At the rear of a router's table, the hollow ends of its two guide members are open, and so is a 35 mm gap between each of them and a cross beam. All must be closed against chips and hands. 40 are needed a year.

Datum: the machine's centre line, and the underside of the guide members.

- The guide members end flush with each other. Their outer faces are at ±1200 mm, but for a ledge that stands out 3 mm from height 100 to 138.5, their tops at 210, and their upper outer edges have a 12 mm radius.
- Each has two M6 threads in its end, at ±1175 mm, heights 6 and 110.
- Under them is an alignment gap of up to 5.5 mm, which should be hidden.
- The deck's rear edge lies in the same plane as the members' ends, from height 184 to 194, between ±1090.
- Under the deck, 2 mm inside that plane, lies a steel cross beam, from height -19 to 184, between ±1085.
- A vacuum hose leaves on the centre line; keep above height -20.
- People brush past it. It carries no machine load.

One flat plate closes all these openings and needs no tooling, which suits 40 a year. It is 6061 aluminium, 12.7 mm thick, laser cut and anodised.

The outline is 2400 mm wide and runs from height -10 to 210. The top and sides are flush with the guide members, whose ledges alone stand 3 mm past the plate, and the 12 mm corner radius continues their rounded edge. The 10 mm drop hides the alignment gap and stays 10 mm above the hose's limit.

Four M6 clearance holes meet the threads in the members' ends. There are none in between: the deck's edge lies against the plate's back across 2180 mm, so a push near the top is carried by the deck. Lower down, the plate gives by about 2 mm and then rests on the cross beam.

All round, the cut edges are broken by 0.4 mm, as hands touch them.

The part in CadQuery (millimetres):

```python
"""Rear member."""

import cadquery as cq

BED_W = 2400
SIDE_Y = BED_W / 2
SIDE_H = 210
SIDE_R = 12
SIDE_WALL = 12
SIDE_WEB_H = 110
SIDE_END_IN, SIDE_END_H = 25, (SIDE_WALL / 2, SIDE_WEB_H)
REAR_T, REAR_DROP = 12.7, 10
THREADS = {3: (0.5, 2.5, 3.4, 6.5), 4: (0.7, 3.3, 4.5, 8), 5: (0.8, 4.2, 5.5, 10), 6: (1, 5, 6.6, 11), 8: (1.25, 6.8, 9, 15), 10: (1.5, 8.5, 11, 18)}
EDGE_BREAK = 0.4  # on cut edges that a hand meets

REAR_SCREWS = [(side * (SIDE_Y - SIDE_END_IN), h) for side in (-1, 1) for h in SIDE_END_H]

result = (
    cq.Workplane("YZ")
    .center(0, (SIDE_H - REAR_DROP) / 2)
    .rect(BED_W, SIDE_H + REAR_DROP)
    .extrude(REAR_T)
    .edges("|X")
    .fillet(SIDE_R)
    .faces("<X or >X")
    .edges()
    .chamfer(EDGE_BREAK)
    .faces(">X")
    .workplane(origin=(0, 0, 0))
    .pushPoints(REAR_SCREWS)
    .hole(THREADS[6][2])
)
```
